The model submersible's side is cut open, but one broad painted band still follows the hull's round outline across the opening. Design that band.

All sizes are from the axis of the hull's arc, which runs fore and aft.

- The hull's outer surface has a radius of 292 mm. The band must not stand proud of it.
- The opening's edges lie 234 mm below and 235 mm above the axis. The band must not touch them.
- Two upright aluminium cheeks, 3 mm thick, carry it. Their curved edges have a radius of 289.5 mm and end 229 mm above and below the axis. Their outer faces are 160 mm apart.
- Visitors lean a hand on it: 50 N.
- Dry indoor use, with a smooth visible face.
- Quantity: three a year.

A single curve in thin sheet is a job for rolling, so the blank is a plain rectangle, 160 mm by about 532 mm, cut by laser. The material is 5052-H32, which rolls without cracking and welds to the aluminium cheeks.

At 1.5 mm thick on the cheeks' 289.5 mm edges, the outside comes to 291 mm, 1 mm inside the hull's surface. The band spans 105 degrees, so its ends lie 231 mm above and below the axis. They cover the cheeks' ends at 229 mm and stay 3 to 4 mm clear of the opening.

Bending 1.5 mm sheet to this radius strains its faces by only 0.26 %, close to the yield point, so it springs back strongly. It is rolled tighter, and the cheeks' edges set the final radius. Short stitch welds from inside limit distortion of the visible face before painting.

The model, in FreeCAD:

```python
"""Band, drawn on end: the axis of the hull's arc is Z, with one long edge of the sheet at z = 0.
The arc starts at +X and turns toward +Y; on the model its middle lies level with the axis."""

import FreeCAD as App
import Part
from FreeCAD import Vector

BAND_L = 160
BAND_R = 291
BAND_T = 1.5
BAND_ANGLE = 105

band = Part.makeCylinder(BAND_R, BAND_L, Vector(0, 0, 0), Vector(0, 0, 1), BAND_ANGLE)
band = band.cut(Part.makeCylinder(BAND_R - BAND_T, BAND_L))

result = band
Part.show(result)
```
